- Grips and seals the mouth end of a glass or plastic pipette in the nose of a hand-held controller. Mouth ends measure 4.8 to 8.0 mm; the user pushes them in with 10 to 20 N.
- Datum: the inner floor of the nose cone, on its axis; up is into the controller.
- Cone: bore 17.0 mm at the floor, 19.2 mm at 22 mm up, still widening above. The floor is 2 mm thick, with a 13 mm hole.
- Check valve cage: 9.6 to 10.0 mm across, its foot 29 mm up, pushed in from above. It must seal and stay put.
- Valve seat: a flange 14 mm across meets the holder 45 mm up; a skirt under it, 10.0 to 10.1 mm across, goes 4.5 mm into the holder. Screwing the cone home pushes the seat down about 2.3 mm more. The holder has to act as a spring there, and press the filter's two luer tapers home with about 20 N.
- Large pipettes must not wobble.
- Wetted by samples; washed, then steamed at 121 °C for 20 minutes.
- Make 20,000 a year.

One soft piece has to fit every pipette, so the bore is a taper: 9.3 mm at the mouth, 4.3 mm at 22 mm up, running on to 3 mm. A 4.8 mm end meets it about 20 mm in. Silicone stretches round the glass and bears the steam. It is pressed in a mould that parts at the widest outside diameter. Two cores shape the inside and meet at the 3 mm throat, 29 mm up, so no flash lies in the sealing bore; what forms in the throat is trimmed.

Large pipettes seal near the mouth and would have little to steady them. Six ribs, 1.5 mm wide and 7.8 mm across at the mouth, guide them. The ribs run out 9.5 mm in, so they don't break the seal of an end pushed past them. An 8.0 mm end pushed in 10 mm stretches a 7.0 mm bore by 14%. That takes about 19 N. At 10 N it stops about 8.5 mm in, where the ribs still stand 0.08 mm proud and the silicone has to close round them: try the first parts for leaks there.

The chamber for the cage is 9.0 mm wide, which squeezes the silicone by 0.3 to 0.5 mm all round.

Outside, the lower 22 mm is 0.4 mm larger than the cone's bore and holds by friction. Above that the body is slimmer: silicone keeps its volume, and needs room to bulge when it is pressed down.

CAD program (CadQuery, mm):

```python
"""Pipette holder. z = 0 lies 59 mm above the cone's inner floor, on its axis; +z is up."""

import cadquery as cq

WALL = 2
CONE_L = 61
CONE_R = 12.7
TIP_R = 10.5
HOLDER_Z, HOLDER_TOP, CHAMBER_Z, CHAMBER_R = -59, -14, -30, 4.5
MOUTH_D, THROAT_D, GRIP_L = 9.3, 4.3, 22  # nose for serological pipettes
THIN_D, GUIDE_D, GUIDE_TAPER, GUIDE_W, GUIDES = 3, 7.8, 0.07, 1.5, 6  # the taper runs on for the thinnest pipettes; flatter ribs in its mouth steady the large ones


def cone_bore(z):
    """Radius inside the cone's barrel."""
    return TIP_R - WALL + (CONE_R - TIP_R) * (z - HOLDER_Z) / (HOLDER_TOP - HOLDER_Z)


waist, thin, end = HOLDER_Z + GRIP_L, HOLDER_Z + GRIP_L * (MOUTH_D - THIN_D) / (MOUTH_D - THROAT_D), 0.1 - CONE_L

# guide ribs, which run out in the taper ahead of the seal
rib = (
    cq.Workplane("XZ")
    .polyline([
        (MOUTH_D / 2 + 0.5, end),
        (MOUTH_D / 2 + 0.5, waist),
        ((GUIDE_D - GUIDE_TAPER * GRIP_L) / 2, waist),
        (GUIDE_D / 2, HOLDER_Z),
    ])
    .close()
    .extrude(GUIDE_W / 2, both=True)
)

shoulder_r = cone_bore(HOLDER_Z) + 0.2
part = (
    cq.Workplane("XZ")
    .polyline([
        (MOUTH_D / 2, HOLDER_Z),
        (MOUTH_D / 2 + 0.3, end),
        (6.45, end),
        (6.55, HOLDER_Z),
        (shoulder_r, HOLDER_Z),
        (cone_bore(waist) + 0.2, waist),
        (8, waist + 3),
        (7.6, HOLDER_TOP),
        (CHAMBER_R, HOLDER_TOP),
        (CHAMBER_R, CHAMBER_Z),
        (THIN_D / 2, CHAMBER_Z),
        (THIN_D / 2, thin),
    ])
    .close()
    .revolve(360, (0, 0, 0), (0, 1, 0))
    .edges("%CIRCLE")
    .filter(lambda e: abs(e.radius() - shoulder_r) < 1e-4)
    .fillet(0.5)
)

for i in range(GUIDES):
    part = part.union(rib.rotate((0, 0, 0), (0, 0, 1), i * 360 / GUIDES))

result = part
```
